A floor robot dries its scrubbed lane with a suction wiper, which has two curved lips with a vacuum between them. This is the leading lip. It has to let the water in, yet hold enough vacuum that air rushes over the floor.

It is gripped over its top 20 mm in a curved gap 2.6 mm wide, whose front face has a radius of 945 mm. The grip ends 297 mm from the middle. The lip's ends lie 349 mm either side of the middle and point forward. Below the grip it has 22 mm of free height to the floor, and it bends back until it stands 3.5 mm lower. The scrubbed lane reaches 270 mm from the middle. The suction hose has a 25 mm bore. The lip rubs on wet, gritty floors for hours and is replaced when worn. 1,500 a year, plus spares.

Wear and easy bending point to natural rubber. A 3 mm sheet is squeezed by 0.4 mm in the gap, which holds all of it but the last 56 mm at each end. The height is 42 mm: 20 in the grip and 22 free.

The lip develops into a flat strip about 717 mm long, so it can be cut on a steel-rule die. Rubber this thin bends to the 945 mm curve by hand as it goes into the gap.

Water enters through 14 notches in the lower edge, each 6 mm wide and 6 high. With the lip upright they open 14 × 36 = 504 mm², close to the hose's 491. In use the lip's edge leans about 45 degrees, which lowers the notches to about 4.3 mm and leaves 14 × 6 × 4.3 = 360 mm², so the air is fast where it meets the water. They stand 2.9 degrees apart, about 48 mm, and the outermost lie 305 mm from the middle, past the edge of the lane. The plain ends beyond them let no air through, but some comes in behind them: the two lips' ends stand 18 mm apart, and the wiper's end walls stop 7.5 mm over the floor, which opens 2 × 18 × 7.5 = 270 mm². With the notches that makes about 630 mm², so the air enters at 491 / 630, or 78%, of its speed in the hose.

The model, in CadQuery:

```python
"""Front blade, about the centre of its arc, which lies 945 mm ahead of its front face; the front is toward -y, and z = 0 is the lower edge."""

import cadquery as cq

BLADE_T, BLADE_H, NOTCH, NOTCH_PITCH, NOTCHES = 3, 42, 6, 2.9, 14

size = dict(radius=945, angle=21.7)  # of its outer face
inner = size["radius"]

blade = (
    cq.Workplane("XZ")
    .moveTo(inner, 0)
    .rect(BLADE_T, BLADE_H, centered=False)
    .revolve(2 * size["angle"], (0, 0), (0, 1))
    .rotate((0, 0, 0), (0, 0, 1), 90 - size["angle"])
)

notches = (
    cq.Workplane("XY")
    .polarArray(inner, 90 - NOTCH_PITCH * (NOTCHES - 1) / 2, NOTCH_PITCH, NOTCHES, fill=False)
    .rect(4 * BLADE_T, NOTCH)
    .extrude(NOTCH, both=True)
)

result = blade.cut(notches)
```
